We need the upper cage of a small toy quadcopter. It protects the craft from above and makes it roll back onto its base when it lands upside down on a hard floor.

Heights are from the floor under the upright craft, radii from its centre. Four corner sockets at 90 mm radius, 90° apart, have their tops at 41 mm. Each has a vertical hole 3.28 mm in diameter and 4.8 mm deep, with a flared mouth. Four 56 mm propellers turn at 44 mm radius, in line with the sockets; their hubs end at 37.8 mm. The craft may be 110 mm high at most.

It weighs 42 g, with its centre of mass about 19 mm up and 1.2 mm off centre. The worst load is a 2 m fall, 0.8 J, onto any point of the cage. Yearly need: 100,000.

An upturned craft rolls on two neighbouring ribs, so I shape the ribs for that view. Each follows an ellipse with half-axes of 91.3 and 65.5 mm, centred 30 mm up. Seen between two ribs, 91.3 / √2 = 64.6 mm, so the pair is nearly a circle. The centre of mass is below that circle's centre, so the craft should keep rolling towards its base.

A 14 mm apex button stands 1.75 mm above the ribs. Its flat tip has only 1 mm radius, less than the 1.2 mm offset of the mass, so the craft topples off. Total height is 98.4 mm.

PA6 lets the thin ribs, 3.1 x 2.3 mm, flex in a fall. Their oval section parts through its middle, and the plastic enters at the apex to fill all four alike. The glued pegs are 3.2 mm thick, with a section modulus of 3.2 mm³ against the rib's 1.6, and a 0.73 mm root radius, which widens the peg by 0.28 mm all round, eases the corner.

The model, in build123d:

```python
"""Dome."""

import math
from functools import cache
from build123d import *

CAGE_R = 90
SOCKET_TOP_Z = 41
RIB_ELLIPSE = (91.3, 65.5)
RIB_CENTRE_Z = 30
RIB_W, RIB_T = 3.1, 2.3
RIB_FOOT_D, RIB_FOOT_H = 3.8, 7
RIB_PEG_D, RIB_PEG_L, RIB_PEG_FILLET = 3.2, 4.5, 0.28  # twice as strong as the rib
APEX_D, APEX_RIM_Z, APEX_TOP_Z = 14, 95.3, 98.4


def rib_peg():
    """Hangs from z = 0; its root runs out into the rib's foot by a radius."""
    r, blend = RIB_PEG_D / 2, RIB_PEG_FILLET
    with BuildPart() as peg:
        with BuildSketch(Plane.XZ):
            with BuildLine():
                Polyline((r, -2 * blend), (r - 0.04, 0.3 - RIB_PEG_L), (r - 0.3, -RIB_PEG_L), (0, -RIB_PEG_L), (0, 0), (r + blend, 0))
                TangentArc((r, -2 * blend), (r + blend, 0), tangent=(0.02, 1))
            make_face()
        revolve(axis=Axis.Z)
    return peg.part


@cache
def make_dome():
    a, b = RIB_ELLIPSE
    path = Edge.make_ellipse(a, b, Plane.XZ.shift_origin((0, 0, 0)), start_angle=7, end_angle=87).moved(Location((0, 0, RIB_CENTRE_Z)))
    with BuildPart() as rib:
        with BuildSketch(Plane(path @ 0, x_dir=(0, 1, 0), z_dir=path % 0)):
            Ellipse(RIB_W / 2, RIB_T / 2)
        sweep(path=path)
        split(bisect_by=Plane.XY.offset(SOCKET_TOP_Z))
        neck_z = SOCKET_TOP_Z + RIB_FOOT_H
        neck_x = a * math.sqrt(1 - ((neck_z - RIB_CENTRE_Z) / b) ** 2)
        add(Solid.make_loft([Wire.make_circle(RIB_FOOT_D / 2, Plane((CAGE_R, 0, SOCKET_TOP_Z))), Wire.make_circle(RIB_T / 2 - 0.25, Plane((neck_x, 0, neck_z)))]))
        with Locations((CAGE_R, 0, SOCKET_TOP_Z)):
            add(rib_peg())
    r = APEX_D / 2
    with BuildPart() as dome:
        with BuildSketch(Plane.XZ):
            with BuildLine():
                ThreePointArc((r - 1.3, APEX_RIM_Z - 1.3), (r, APEX_RIM_Z), (r - 1.3, APEX_RIM_Z + 1.3))
                RadiusArc((r - 1.3, APEX_RIM_Z + 1.3), (1, APEX_TOP_Z), -10)
                Polyline((1, APEX_TOP_Z), (0, APEX_TOP_Z), (0, APEX_TOP_Z - 2.2), (2, APEX_TOP_Z - 2.4), (r - 3, APEX_RIM_Z - 1.3), (r - 1.3, APEX_RIM_Z - 1.3))
            make_face()
        revolve(axis=Axis.Z)
        with PolarLocations(0, 4):
            add(rib.part)
    return dome.part


result = make_dome()
```
